In a toy construction kit some frames have cross-shaped corner holes, 3.8 mm across with arms 1.5 mm wide, through a thickness of 5.8 mm. A connector is needed between such a corner and a beam with a round hole. Taking the plane where the two meet as zero, the round hole is 3.8 mm wide and 6 mm deep, with a counterbore of 4.6 mm, 0.9 mm deep, at each end. The connector must snap into the beam and come out again by hand, many times, at roughly 25 N, while the frame simply pushes on, being held by other pins as well. Each toy has four, so 120,000 a year.

The two halves do different work. On the beam's side I use a split shank of 3.7 mm with lips 4.4 mm across, which open into the far counterbore. A collar 0.8 mm thick fills the near one and stops the pin from going through.

To pass the hole each lip gives 0.3 mm on a leg about 3.4 mm long: 1.5 × 1.1 × 0.3 / 3.4² is roughly 4% strain. ABS would whiten and crack, but acetal stands it again and again. The lips have ramps on both sides, so the pin also pulls out.

On the frame's side stands a plain cross, 3.7 mm over arms of 1.4 mm and 5.9 mm long, with a chamfered end to find the hole. The 2 mm bore in the split end stops under the collar, which keeps the cross solid; one slide forms it.

The model, in CadQuery:

```python
"""Axle pin."""

import cadquery as cq

P = 6  # hole pitch
GAP = 0.1  # taken off the width of the cross's arms, and off its length
HOLE = 3.8
CBORE_DEPTH = 0.9
CROSS_ARM = 1.5  # axle hole
SHANK, COLLAR, LIP, LIP_WIDE, PIN_TIP, PIN_BORE, PIN_SLIT = 3.7, 4.4, 4.4, 2, 3.6, 2.0, 1.5
COLLAR_HALF, SLIT_LENGTH = 0.8, 4


def pin_end():
    """Radius and height along one end of a pin, from the collar to the tip. The lip has a ramp on both sides: about 25 N in and out."""
    side = [(COLLAR / 2, COLLAR_HALF), (SHANK / 2, COLLAR_HALF)]
    rise = (LIP - SHANK) / 2 + 0.02
    catch = P - CBORE_DEPTH - (HOLE - SHANK) / 2
    return side + [(SHANK / 2, catch), (SHANK / 2 + rise, catch + rise), (PIN_TIP / 2, P), (PIN_BORE / 2, P)]


def split_pin(profile):
    """Turns the profile about z, slits its lower end and trims its lips to narrow crescents, which pass the hole when squeezed."""
    pin = cq.Workplane("XZ").polyline(profile).close().revolve(360, (0, 0, 0), (0, 1, 0))
    slit = cq.Workplane("XZ").center(0, -P).slot2D(2 * SLIT_LENGTH, PIN_SLIT, 90).extrude(P, both=True)

    start = -1
    length = -P - start
    plane = cq.Workplane("XY", origin=(0, 0, start))
    kept = (
        plane.slot2D(LIP, SHANK + 0.06).extrude(length)
        .intersect(plane.rect(P, LIP_WIDE).extrude(length))
        .union(plane.circle(SHANK / 2 + 0.03).extrude(length))
    )
    trim = plane.rect(P, P).extrude(length).cut(kept)
    return pin.cut(slit).cut(trim)


def flipped(side):
    return [(r, -z) for r, z in side[::-1]]


def cross(across, arm, length):
    return (
        cq.Workplane("XY").rect(P, arm).extrude(length)
        .union(cq.Workplane("XY").rect(arm, P).extrude(length))
        .intersect(cq.Workplane("XY").circle(across / 2).extrude(length))
    )


collar = [(PIN_BORE / 2, -COLLAR_HALF), (0, -COLLAR_HALF), (0, 0), (COLLAR / 2, 0)]
result = (
    split_pin(collar[::-1] + flipped(pin_end()))
    .union(cross(SHANK, CROSS_ARM - GAP, P - GAP))
    .faces(">Z").edges("%CIRCLE").chamfer(0.4)
)
```
